For a sealed detector housing that stands on four bolted feet: design the piece under the housing that takes the bolt at each foot.

- The housing's floor is 2 mm stainless sheet. A hole can be cut in it to suit.
- A 32 mm round insulator presses on the piece from below. Its top face lies 10 mm under the floor.
- An M8 bolt comes up through the insulator and reaches 12 mm past its top face. It is tightened to 10 kN.
- Above the floor, 30 mm of height is free. It is later filled with resin.
- No water may reach the inside of the housing through the thread.
- Hosed down daily.
- 240 a year.

Two millimetres of sheet cannot hold an M8 thread, so the thread sits in a solid boss, turned from 304 bar and welded round its edge.

The body is 32 mm across and 10 mm high, which matches the insulator and fills the gap. The bolt reaches 12 mm, more than the body's height, so a 16 mm spigot runs on for another 14 mm through the floor. It also locates the boss for welding.

The M8 thread is 14 mm deep. Over the 12 mm engaged, 10 000 / (π × 8 × 12 × 0.5) = 66 MPa in shear.

The drilled hole ends 17.75 mm up, so 6 mm of solid steel closes the top and no water gets through.

The part in CadQuery (millimetres):

```python
"""Head boss."""

import cadquery as cq

TAP = {3: (2.5, 0.5), 5: (4.2, 0.8), 6: (5, 1), 8: (6.8, 1.25), 10: (8.5, 1.5)}  # drill and pitch
BOSS_D, BOSS_H, BOSS_SPIGOT_D, BOSS_SPIGOT_H, BOSS_THREAD = 32, 10, 16, 14, 14


def tapped(d, depth):
    """A blind thread along z, with the drilled hole running on for three pitches."""
    drill, pitch = TAP[d]
    return (
        cq.Workplane("XY")
        .circle(d / 2)
        .extrude(depth)
        .faces(">Z")
        .workplane()
        .circle(drill / 2)
        .extrude(3 * pitch)
    )


boss = (
    cq.Workplane("XY")
    .circle(BOSS_D / 2)
    .extrude(BOSS_H)
    .faces(">Z")
    .workplane()
    .circle(BOSS_SPIGOT_D / 2)
    .extrude(BOSS_SPIGOT_H)
    .cut(tapped(8, BOSS_THREAD))
)

result = boss
```
